- Post that carries a robot arm above a wheeled foot; 120 a year.
- Heights are from its lower end, angles from the front. It stands on a flat steel plate and ends under another, 663.9 mm up; both have a central bore of 80 mm.
- A square frame, 107.9 mm inside, surrounds it up to 345 mm.
- Arm leads enter it at 404.6 mm, at 180° and 270°, through nylon bushes with a 1.75 mm wall. A plug 10.2 × 5.2 mm must pass.
- Four cover posts with M3 studs, 6 mm long, stand on it at 474.6 mm, at ±78° and ±102°.
- Bending: up to 230 N m at the foot. Under the arm's steady 100 N m the top may tilt by 0.5 mrad.
- Indoors, wiped with disinfectant.

Stiffness decides this part. A steel tube of 101.6 × 3.2 mm tilts by 100 N m × 0.664 m / EI = 0.26 mrad. A 76.1 × 3.2 tube would give 0.65 and fail. Stress is minor: 230 N m over 23,600 mm³ is 10 MPa.

The tube also passes inside the square frame with about 3 mm a side. S235 welds readily to both plates, so the ends are simply sawn square, and it is powder coated after welding.

Two 25 mm ports leave about 21 mm inside their bushes, enough for the plug. The four post holes are tapped M3 straight through the wall; 3.2 mm gives six threads, enough for light covers, and needs no welded nuts.

The part in FreeCAD (millimetres):

```python
"""Column. z is the height above the floor: the column's lower end lies at z = 125.4, and its front faces +x."""

import math
import FreeCAD as App
import Part
from FreeCAD import Vector

MOUNT_Z = 802  # the arm's mounting face above the floor
PLATE_T = 12.7
CASTOR_H = 100
DECK = CASTOR_H + PLATE_T
COLUMN_R = 50.8
COLUMN_WALL = 3.2
COLUMN_PORT = (25, 530)
COLUMN_Z = (DECK + PLATE_T, MOUNT_Z - PLATE_T)
SHELL_POSTS, SHELL_POST_ANGLES = (600, COLUMN_R), (78, -78)  # height, radius of what they stand on


def ring(inner, outer, z0, z1):
    base = Vector(0, 0, z0)
    return Part.makeCylinder(outer, z1 - z0, base).cut(Part.makeCylinder(inner, z1 - z0, base))


def on_rim(r, angles, z):
    """Places on a cylinder, facing out."""
    places = []
    for a in angles:
        out = Vector(math.cos(math.radians(a)), math.sin(math.radians(a)), 0)
        places.append((out * r + Vector(0, 0, z), out))
    return places


def holes(places, d, depth):
    """Like holes. Each place lies in a hole's mouth, facing out of the metal."""
    return [Part.makeCylinder(d / 2, depth + 0.6, at - out * depth, out) for at, out in places]


def shell_posts():
    """Places of one row of standoffs, for both shells."""
    z, foot = SHELL_POSTS
    return on_rim(foot, [a + turn for turn in (0, 180) for a in SHELL_POST_ANGLES], z)


def column_ports():
    return on_rim(COLUMN_R, (180, 270), COLUMN_PORT[1])


def column_holes():
    return holes(shell_posts(), 3, COLUMN_WALL + 2) + holes(column_ports(), COLUMN_PORT[0], COLUMN_WALL + 3)


column = ring(COLUMN_R - COLUMN_WALL, COLUMN_R, *COLUMN_Z)
column = column.cut(column_holes())

result = column
Part.show(result)
```
